The tub is the lower half of a 400 V meter's outdoor box (IP44, -20 to +40 °C) and carries everything inside; 10,000 a year are needed. From the middle of its underside, the cover meets it at z = 60 on an 86 x 180 mm outline, held by M4 screws at (±32.5, ±79.5) that reach down to z = 52.5 and are reopened for service; the cover's groove, 2 wide and 3 deep, runs 2.3 mm inside the edge, passes 6.7 mm inside the screws' centres, and holds a gasket 2.4 high that needs 25% squeeze. A 35 mm rail rests at z = 10 on 3.5 x 8 screws at x = ±12.5, with a 72 mm wide meter that must not slide; an earth bar 12 x 6 mm and 122 long lies beneath it at x = 30, and M32 glands with 36 mm locknuts, at z = 28 in both ends, each pull outward with 100 N.

Live terminals call for a flame-rated plastic, and the volume for a mould, so I choose PC V0, injection moulded, with 3 mm walls and 1 degree of draft. A tongue 1.2 mm high leaves 3 - 1.2 = 1.8 mm for the gasket: 25% squeeze when the rims meet.

Repeated opening would wear threads in plastic, so the corners take brass inserts in 9 mm bosses. The corner towers round them are cored from below, to avoid thick lumps.

The rail sits on two bosses, each with a rib across the full width of its back. Their screw holes are blind and leave 2.3 mm of floor, so no water enters there. Two notched ribs cradle the earth bar. Four upright ribs, in pairs 72.4 mm apart at the floor, stop the meter.

Side cores form the 32.3 mm gland holes. Beside each, two ribs, 36.4 mm apart at the hole's middle, hold the locknut by its flats, so one tool tightens the gland from outside.

CAD program (build123d, mm):

```python
"""Tub."""

from math import radians, tan
from build123d import *

DRAFT, BOX_DRAFT = 0.5, 1
PLAY = 0.2  # a side, between moulded pieces
BOX_W = 86
BOX_L = 180
CORNER_R = 10.5
EDGE_R = 3
BOX_WALL, RIM_W, RIM_H, BOX_SPLIT, ROOM_R = 3, 4.6, 5, 60, 1.5
TOWER_D = 18
TOWER_CORE, TOWER_CORE_R, CORNER_WALL = 13.5, 4.5, 2
TONGUE_W = 1.2
TONGUE_H = 1.2
INSERT_D, INSERT_L, BOSS_D = 5, 8, 9
GLAND_HOLE = 32.3
GLAND_AF = 36
GLAND_Z = 28
TRAP_T, TRAP_L, TRAP_TOP = 3, 6, 40  # ribs beside each locknut
RAIL_T = 1
TROUGH_W = 27
RAIL_Z = 10
RAIL_PITCH = 25
RAIL_SCREW_L, RAIL_PILOT = 8, 2.9
LINK_X = 30
LINK_W = 12
LINK_T = 6
CRADLE_PITCH, END_STOP_PITCH, END_STOP_W, BOX_RIB = 86, 55, 3, 1.8
METER_W = 72
CORNERS = [(sx * (BOX_W / 2 - CORNER_R), sy * (BOX_L / 2 - CORNER_R)) for sx in (-1, 1) for sy in (-1, 1)]
END_WALL = BOX_L / 2 - RIM_W + BOX_WALL - (BOX_SPLIT - GLAND_Z) * tan(radians(BOX_DRAFT))
CUT = Mode.SUBTRACT


def lean(height, draft=DRAFT):
    """What a drafted feature loses across, over its height."""
    return 2 * abs(height) * tan(radians(draft))


def block(width, length, wide_z, narrow_z, x=0, y=0, radius=0, draft=DRAFT):
    """A drafted block, sized at its wide end."""
    with BuildPart() as feature:
        with BuildSketch(Plane.XY.offset(wide_z)), Locations((x, y)):
            RectangleRounded(width, length, radius) if radius else Rectangle(width, length)
        extrude(amount=narrow_z - wide_z)
        sides = feature.faces().filter_by(Plane.XY, reverse=True)
    return feature.solid().draft(sides, Plane((0, 0, wide_z), z_dir=(0, 0, narrow_z - wide_z)), draft)


def peg(d, from_z, to_z, draft=DRAFT):
    """A round boss or core pin of diameter d at from_z; it narrows toward to_z, or widens with a negative draft."""
    return turned((0, from_z), (d, from_z), (d - lean(to_z - from_z, draft), to_z), (0, to_z))


def turned(*outline):
    """An outline of (diameter, z) revolved about z."""
    with BuildPart() as feature:
        with BuildSketch(Plane.XZ):
            Polygon(*[(d / 2, z) for d, z in outline], align=None)
        revolve(axis=Axis.Z)
    return feature.part


def seal_line(inset):
    """The box's outline, set in, and led inside the four screws."""
    tower = TOWER_D / 2 - RIM_W + inset
    with BuildSketch() as outline:
        Rectangle(BOX_W - 2 * inset, BOX_L - 2 * inset)
        with GridLocations(BOX_W, BOX_L, 2, 2):
            RectangleRounded(2 * (CORNER_R + tower), 2 * (CORNER_R + tower), tower, mode=CUT)
        corners = [v for axis in (Axis.X, Axis.Y) for side in (0, -1) for v in outline.vertices().group_by(axis)[side]]
        fillet(corners, ROOM_R + RIM_W - inset)
    return outline.sketch


def seal_band(width):
    return seal_line((RIM_W - width) / 2) - seal_line((RIM_W + width) / 2)


def box_room(floor_z):
    """The inside of tub or cover, from the joint to its floor."""
    with BuildPart() as room:
        extrude(Pos(0, 0, BOX_SPLIT) * seal_line(RIM_W), floor_z - BOX_SPLIT)
        draft(room.faces().filter_by(Plane.XY, reverse=True), Plane((0, 0, BOX_SPLIT), z_dir=(0, 0, floor_z - BOX_SPLIT)), BOX_DRAFT)
    return room.part


def box_half(outer_z, way):
    """What tub and cover share: a drafted shell with a wider rim."""
    step = RIM_W - BOX_WALL
    with BuildPart() as half:
        add(block(BOX_W - 2 * step, BOX_L - 2 * step, BOX_SPLIT, outer_z, radius=CORNER_R - step, draft=BOX_DRAFT))
        fillet(half.edges().group_by(Axis.Z)[-1 if way > 0 else 0], EDGE_R)
        add(block(BOX_W, BOX_L, BOX_SPLIT, BOX_SPLIT + way * RIM_H, radius=CORNER_R, draft=BOX_DRAFT))
        add(box_room(outer_z - way * BOX_WALL), mode=CUT)
    return half.part


def tower_cores(top):
    # Hollow the tub's four towers from behind, and leave a wall round its corners
    inset = RIM_W - BOX_WALL + lean(BOX_SPLIT, BOX_DRAFT) / 2 + CORNER_WALL
    with BuildPart() as cores:
        with Locations(*CORNERS):
            add(block(TOWER_CORE, TOWER_CORE, 0, top, radius=TOWER_CORE_R))
        add(block(BOX_W - 2 * inset, BOX_L - 2 * inset, 0, top, radius=CORNER_R - inset), mode=Mode.INTERSECT)
    return cores.part


well_top, boss_end = BOX_SPLIT - BOX_WALL, BOX_SPLIT - INSERT_L - 1
with BuildPart() as tub:
    add(box_half(0, -1))
    extrude(Pos(0, 0, BOX_SPLIT) * seal_band(TONGUE_W), TONGUE_H)
    add(tower_cores(well_top), mode=CUT)
    with Locations(*CORNERS):
        add(peg(BOSS_D, well_top, boss_end))
        add(peg(INSERT_D, BOX_SPLIT, boss_end, 0), mode=CUT)
    with GridLocations(RAIL_PITCH, 0, 2, 1):  # blind bosses, with ribs under the rail's whole back
        add(peg(BOSS_D, BOX_WALL, RAIL_Z))
        add(block(BOX_RIB, TROUGH_W, BOX_WALL, RAIL_Z))
        add(peg(RAIL_PILOT, RAIL_Z, RAIL_Z + RAIL_T - RAIL_SCREW_L - 0.7, 0), mode=CUT)
    with GridLocations(0, CRADLE_PITCH, 1, 2):  # cradles for the earth link
        add(block(LINK_W + 6, BOX_RIB, BOX_WALL, RAIL_Z, LINK_X))
        add(block(LINK_W + 2 * PLAY, 4, RAIL_Z, RAIL_Z - LINK_T, LINK_X), mode=CUT)
    with GridLocations(METER_W + END_STOP_W + 2 * PLAY, END_STOP_PITCH, 2, 2):  # end stops for the meter
        add(block(END_STOP_W, BOX_RIB, BOX_WALL, GLAND_Z))
    with GridLocations(GLAND_AF + TRAP_T, 2 * (END_WALL - BOX_WALL + 1) - TRAP_L, 2, 2):  # hold the locknuts by their flats
        add(block(TRAP_T, TRAP_L, BOX_WALL, TRAP_TOP))
    with Locations(Plane.XZ * Pos(0, GLAND_Z)):
        Cylinder(GLAND_HOLE / 2, BOX_L, mode=CUT)

result = tub.part
```
